- Joins a robot's waist reducer to the shoulder casting above. Datum: the reducer's output face at z 0, axis vertical.
- Reducer output: 76 mm across, twelve M4 threads 6 mm deep on 57 mm, one 4 mm pin at 15°. The stationary reducer housing, 90 mm across, ends at z −3.
- Shoulder: seats at z 11 in a 180 mm bore; six M6 on 164 mm from 0°, driven from below; one 5 mm dowel at 90°.
- A buffered stop pin with an M10 stud, 9 mm long, hangs below at 30° on the 164 mm circle.
- A 25 mm cable tube is held on the axis.
- Loads: 157 N m about the axis, about 175 N m tilting; the stop pin takes 1.9 kN.
- 12 a year.

Two patterns on different circles have to be joined concentrically, which is lathe work. The part is a 6061 disc, turned in two chuckings, with its holes drilled in a jig.

A 2 mm recess, 76.04 mm across, centres it on the reducer. The 179.8 mm rim centres the shoulder. Above the reducer the disc is 11 mm thick, so an M4 × 16 screw enters 5 mm of the 6 mm thread. The tilting moment adds 2 × 175 / (12 × 0.0285) = 1.0 kN to the worst of those screws, which M4 carries.

The rim is 10 mm thick. That gives the stop pin's M10 stud thread over its full 9 mm and leaves its underside 3 mm higher than the hub, for the screw heads. The hub's lower face stays 1 mm clear of the reducer's housing.

The cable tube is bonded in a 25.1 mm bore. Both pin holes are reamed under size, so the pins stay in this part.

The model, in build123d:

```python
"""Turntable. z = 0 on the hub's lower face, 2 mm below the reducer's output face."""

import math
from types import SimpleNamespace as Sizes
from build123d import *

CLEAR = {3: 3.4, 4: 4.5, 5: 5.5, 6: 6.6, 8: 9, 10: 11}
SLIP, WIDE_SLIP = 0.04, 0.2  # clearance on the reducer, added to the recess, and in the shoulder, taken off the rim
REAMED = 0.02
GEAR_25 = Sizes(size=25, ratio=100, od=115, flange=9, pcd=102, screw=4, body=90, depth=27.5, out=21, end=-33.5, bore=29, shaft=35, out_d=76, out_pcd=57,
                out_n=12, out_screw=4, in_d=42, in_pcd=35.5, grams=(1428, 420, 200))
PILOT = 2
LARGE = Sizes(name="Large", gear=GEAR_25, flange_d=140, flange=10, pcd=128, screw=5, pilot=112, play=WIDE_SLIP, barrel=102, stator=85, stack=13, gap=63,
              rotor=52, journal=50, bearing=65, shaft_bore=43, shield_pcd=94, brake=84, brake_pcd=76, torque=1.4, tube=(25, 1.5), bush=28, wave_t=0.5)
TURNTABLE_D, TURNTABLE_T, TURNTABLE_RIM, TURNTABLE_HUB, TURNTABLE_PCD = 180, 13, 10, 100, 164
J1_STOP_ANGLE = 30
CUT = Mode.SUBTRACT


def circle_of(count, diameter, start=0.0, about=(0, 0)):
    turns = [math.radians(start + 360 * k / count) for k in range(count)]
    return [(about[0] + diameter / 2 * math.cos(t), about[1] + diameter / 2 * math.sin(t)) for t in turns]


def boss(d, z0, z1, at=((0, 0),), on=Plane.XY, mode=Mode.ADD):
    with BuildSketch(on.offset(z0)) as shape:
        with Locations(*at):
            Circle(d / 2)
    extrude(shape.sketch, amount=z1 - z0, dir=on.z_dir, mode=mode)


def holes(d, z0, z1, at=((0, 0),), on=Plane.XY):
    boss(d, z0, z1, at, on, CUT)


def spin(*outline, at=(0, 0), on=Plane.XY, mode=Mode.ADD):
    """Revolves (diameter, z) points about the plane's normal; a third number chamfers that corner."""
    points = []
    for k, (d, z, *edge) in enumerate(outline):
        here, beside = Vector(d / 2, z), [Vector(p[0] / 2, p[1]) for p in (outline[k - 1], outline[(k + 1) % len(outline)])]
        points += [here + (p - here).normalized() * edge[0] for p in beside] if edge else [here]
    origin = on.from_local_coords((*at, 0))
    with BuildSketch(Plane(origin, x_dir=on.x_dir, z_dir=-on.y_dir)) as shape:
        Polygon(*[(p.X, p.Y) for p in points], align=None)
    revolve(shape.sketch, Axis(origin, on.z_dir), mode=mode)


J1_STOP_AT, TURNTABLE_PIN = circle_of(1, TURNTABLE_PCD, J1_STOP_ANGLE), circle_of(1, TURNTABLE_PCD, 90)


def output_pin(g, about=(0, 0), facing=1):
    """The dowel between two screws of a reducer's output; facing is -1 where the reducer is turned over."""
    return circle_of(1, g.out_pcd, facing * 180 / g.out_n, about)


g, d, bore, step = GEAR_25, TURNTABLE_D - WIDE_SLIP, LARGE.tube[0] + 0.1, TURNTABLE_T - TURNTABLE_RIM
with BuildPart() as table:
    spin((g.out_d + SLIP, 0, 0.5), (TURNTABLE_HUB, 0, 0.5), (TURNTABLE_HUB, step), (d, step, 0.5), (d, TURNTABLE_T, 1), (bore, TURNTABLE_T, 0.5),
         (bore, PILOT), (g.out_d + SLIP, PILOT))
    holes(CLEAR[g.out_screw], 0, TURNTABLE_T, circle_of(g.out_n, g.out_pcd))
    holes(CLEAR[6], 0, TURNTABLE_T, circle_of(6, TURNTABLE_PCD))
    holes(g.out_screw - REAMED, 0, TURNTABLE_T, output_pin(g))
    holes(5 - REAMED, 0, TURNTABLE_T, TURNTABLE_PIN)
    holes(10, 0, TURNTABLE_T, J1_STOP_AT)

result = table.part
```
